- Chips drop from the open underside of a conveyor's head into a bin. On the machine's side, this part closes the gap between casing and bin.
- Heights are from the casing's underside, widths from its centreline.
- It hangs on the tail side of a steel flange that reaches 20 down. Six 6.6 holes in the flange lie 12 below the underside, at 55, 165 and 275 to each side.
- A steel strip 17 wide, centred on the holes, clamps it with M6 screws.
- The side plates' outer faces are 593 apart. Side skirts hang on those faces and reach back over this part's ends.
- The bin's rim is 60 below the underside. Bins are changed often and may knock the part.
- Sharp steel chips and oily coolant strike it.
- 200 a year. No moulding tools.

The part has to fill a 60 mm gap above a bin that is moved in and out, so it must bend when it is hit and spring back. Rubber does that where a steel apron would be dented. NBR withstands oil in the coolant. It is bought as 2 mm sheet and laser-cut, so it needs no tool at 200 a year.

- **Width 593.** It covers the edges of both side plates, and its ends meet the inner faces of the side skirts, which closes the corners.
- **Height 51.5.** The top edge is level with the clamp strip's, 3.5 below the underside. The lower edge hangs at 55, which leaves 5 over the bin's rim, so a bin slides under without dragging on it.
- **Holes.** Six of 6.6, at a pitch of 110, match the flange. The strip clamps the rubber between them.

Sharp chips will cut it in time, and it can then be unscrewed and replaced.

The part in build123d (millimetres):

```python
"""Cross skirt. y points up from the line of holes, which lies 12 below the casing's underside."""

from build123d import *

BASE = 55
SHEET = 2
WIDTH = 597
SIDE_Y = WIDTH / 2 - SHEET  # outer face of a side plate
SKIRT_T = 2
STRIP_W = 17
CROSS_SCREWS = [110 * (k - 2.5) for k in range(6)]
CROSS_STRIP_Z = -12
M6_CLEAR = 6.6
UP = (Align.CENTER, Align.CENTER, Align.MIN)
length = 2 * SIDE_Y
top = STRIP_W / 2
bottom = -BASE - CROSS_STRIP_Z
t = SKIRT_T
holes = CROSS_SCREWS
d = M6_CLEAR

with BuildPart() as strip:
    with Locations((0, (top + bottom) / 2)):
        Box(length, top - bottom, t, align=UP)
    with Locations(*[(x, 0) for x in holes]):
        Hole(d / 2)

result = strip.part
```
